Where a robot's rubber bumper ends beside the wheel arch, its open end needs a cap that door frames and trolleys can't catch on. The cap sits on a steel bar with two M3 threads, one above the other, 11 mm apart; take the point midway between them on the bar's outer face as datum. The bumper starts 13.5 mm to one side, 26 mm high and 19 mm proud. On the other side, 24 mm away, lies the edge of the arch trim, 5 mm proud. A knock can press on the cap with 250 N. It may stand up to 23 mm out and be 32 mm high. Each robot takes four, so 4,000 a year; they get mopped and scraped.

At 4,000 a year a small mould pays, so the cap is injection moulded in ABS, which takes scrapes and keeps its colour through. It is an open shell with 2 mm walls and 1 degree of draft, parted at its open side.

It is 29 mm high and 20.5 mm proud, up to 1.5 mm more than the bumper on its face and sides, so it shields the rubber's end. At the bumper's upper corner, rounded to 9 mm against the cap's 6 mm, it is 3.2 mm more. Toward the arch its face slopes from the trim's 5 mm to full depth over about 11 mm, and a door frame slides off. Gaps to both neighbours are 0.5 mm. Toward the bumper, a square edge would stand 1.5 mm proud of the rubber's face and 3.2 mm at that corner, and a door frame that slides along the bumper could catch there. So a 4 mm bevel at 45 degrees runs over the face and both sides. It starts below the rubber everywhere, by 0.5 mm at that corner and by more elsewhere, and the wall behind it stays 2 mm thick. It bares up to 2.5 mm of the rubber's end, which still lies lower than the cap's face and sides.

Two hollow bosses reach down to the bar, so screws and knocks bear on them and not on the thin roof. At the bar their 6.6 mm outside and 3.7 mm bore leave 23 mm² each, and 250 N makes 5 MPa. The screw heads sink into counterbores 3.5 mm deep. Inside corners are rounded to spare the walls from cracking.

The model, in CadQuery:

```python
"""End block."""

import math
import cadquery as cq

DRAFT = 1
ARCH_PROUD = 5
BUMPER_END_X = 133
END_BLOCK_X0, END_BLOCK_X1, END_BLOCK_OUT, END_BLOCK_H = 96.5, 108, 20.5, 29
END_SCREW_X, END_SCREW_PITCH, END_SCREW_OUT = 120, 11, 17
END_BLOCK_WALL = 2
END_BLOCK_BEVEL = 4  # toward the bumper: deeper than the cap's step over the rubber, which is 3.2 at the upper corner


def peg(at, way, d, length, grow):
    """A round bar from a point; it widens by grow degrees a side."""
    return cq.Solid.makeCone(d / 2, d / 2 + length * math.tan(math.radians(grow)), length, cq.Vector(*at), cq.Vector(*way))


def end_block_body(wall=0):
    """The end block as a solid, or its hollow: x along the robot toward the bumper, z outward from the bar's face. The brief's datum is at x = 120, y = 0, z = 0."""
    slope = math.hypot(1, (END_BLOCK_X1 - END_BLOCK_X0) / (END_BLOCK_OUT - ARCH_PROUD))
    lean = END_BLOCK_OUT * math.tan(math.radians(DRAFT))
    height = END_BLOCK_OUT - wall
    section = (
        cq.Sketch()
        .trapezoid(END_BLOCK_H - 2 * wall, height, 90 - DRAFT)
        .vertices(">Y")
        .fillet(6 - wall)
    )
    profile = (
        cq.Workplane("XZ")
        .polyline([
            (END_BLOCK_X0 + wall * slope, 0),
            (BUMPER_END_X - wall, 0),
            (BUMPER_END_X - wall - lean, END_BLOCK_OUT),
            (END_BLOCK_X1 + wall * slope, END_BLOCK_OUT),
            (END_BLOCK_X0 + 0.2 + wall * slope, ARCH_PROUD),
        ])
        .close()
        .extrude(END_BLOCK_H, both=True)
    )
    body = (
        cq.Workplane("YZ", origin=(0, 0, height / 2))
        .placeSketch(section)
        .extrude(BUMPER_END_X - wall)
        .faces(">X")
        .edges("not <Z")
        .chamfer(END_BLOCK_BEVEL - (2 - math.sqrt(2)) * wall)  # all but the open side; the wall keeps its thickness behind the bevel
        .intersect(profile)
    )
    if wall:  # the end walls and the bevel run into the roof and the sides with a radius; the lines across the bevel are smooth already
        body = (
            body.edges()
            .filter(lambda e: e.Center().z > 0.1 and e.BoundingBox().xlen < (END_BLOCK_X1 - END_BLOCK_X0 if e.Center().x < END_SCREW_X else 1))
            .fillet(wall / 2)
        )
    for s in (-1, 1):
        x, y = END_SCREW_X, s * END_SCREW_PITCH / 2
        if wall:
            seat = END_SCREW_OUT - 2
            # the rim where the screw's seat meets the roof
            rim = cq.selectors.BoxSelector((x - 5, y - 5, seat + 2), (x + 5, y + 5, END_BLOCK_OUT), boundingbox=True)
            body = body.cut(peg((x, y, seat), (0, 0, 1), 9.4, 6, DRAFT)).edges(rim).fillet(wall / 4)
            # the upper end of the screw's post
            neck = cq.selectors.BoxSelector((x - 4, y - 4, seat - 0.1), (x + 4, y + 4, seat + 0.1), boundingbox=True)
            body = body.cut(peg((x, y, 0), (0, 0, 1), 6.6, END_BLOCK_OUT, DRAFT / 2)).edges(neck).fillet(wall / 2)
        else:
            body = body.cut(peg((x, y, END_SCREW_OUT), (0, 0, 1), 6.2, 6, DRAFT))
    return body


block = end_block_body().cut(end_block_body(END_BLOCK_WALL))
for s in (-1, 1):
    block = block.cut(peg((END_SCREW_X, s * END_SCREW_PITCH / 2, END_SCREW_OUT), (0, 0, -1), 3.4, END_SCREW_OUT, DRAFT / 2))

result = block
```
